At the far end of an oven's wire belt, four sprockets turn the belt round; this shaft carries them. The frame's side rails are 687 mm apart inside. Against each sits a bronze bush, 10 mm long with a 16 mm bore. The sprockets also have 16 mm bores. From the middle, their teeth are centred 144 and 311 mm to each side, and their M5 set screws sit at 159 and 326 mm. The shaft turns both ways at up to 10 rpm. If it jams, both strands can pull with 337 N, together 674 N. The place is outside the hot tunnel, but greasy and washed. 200 shafts a year.

The jam sets the strength. Each sprocket takes 168 N, so the moment between the inner pair is 168 × (27.5 + 194.5) = 37 Nm. At the weakest section, across a flat, that gives about 100 MPa, roughly half the yield of 304. A 16 mm bar is therefore enough.

I saw it to 686 mm, which leaves 0.5 mm to each rail, and grind it to 15.92 mm. The 0.08 mm of play lets it turn in the bushes and lets the sprockets slide on.

Four flats are milled 7 mm from the axis, all on one side, so the bar is clamped once and the sprockets' teeth line up. Each is 12 mm long, which gives a 5 mm screw 3.5 mm each way for setting the sprocket. The screws' burrs stay below the round surface, so the sprockets still come off. The outer flats end 1.5 mm before the bushes.

The part in FreeCAD (millimetres):

```python
"""Idler shaft."""

import FreeCAD as App
import Part
from FreeCAD import Vector

STOUT = 1.5
SIDES = (-1, 1)
FRAME_W = 690
INSIDE = FRAME_W / 2 - STOUT
SHAFT_D, SHAFT_PLAY, SHAFT_FLAT, FLAT_W = 16, 0.08, 7, 12
BUSH_L = 10
SPROCKET_L = 30
GRUB_Z = 23
SPROCKET_YS = (INSIDE - BUSH_L - 0.5 - SPROCKET_L, 136)
IDLER_SPAN = (0.5 - INSIDE, INSIDE - 0.5)
IDLER_FLATS = sorted(s * (y + GRUB_Z) for y in SPROCKET_YS for s in SIDES)

start, end = IDLER_SPAN

shaft = Part.makeCylinder(
    (SHAFT_D - SHAFT_PLAY) / 2, end - start, Vector(end, 0, 0), Vector(-1, 0, 0)
)

flats = [
    Part.makeBox(
        FLAT_W,
        2 * SHAFT_D,
        SHAFT_D - SHAFT_FLAT,
        Vector(x - FLAT_W / 2, -SHAFT_D, SHAFT_FLAT),
    )
    for x in IDLER_FLATS
]

result = shaft.cut(flats)
Part.show(result)
```
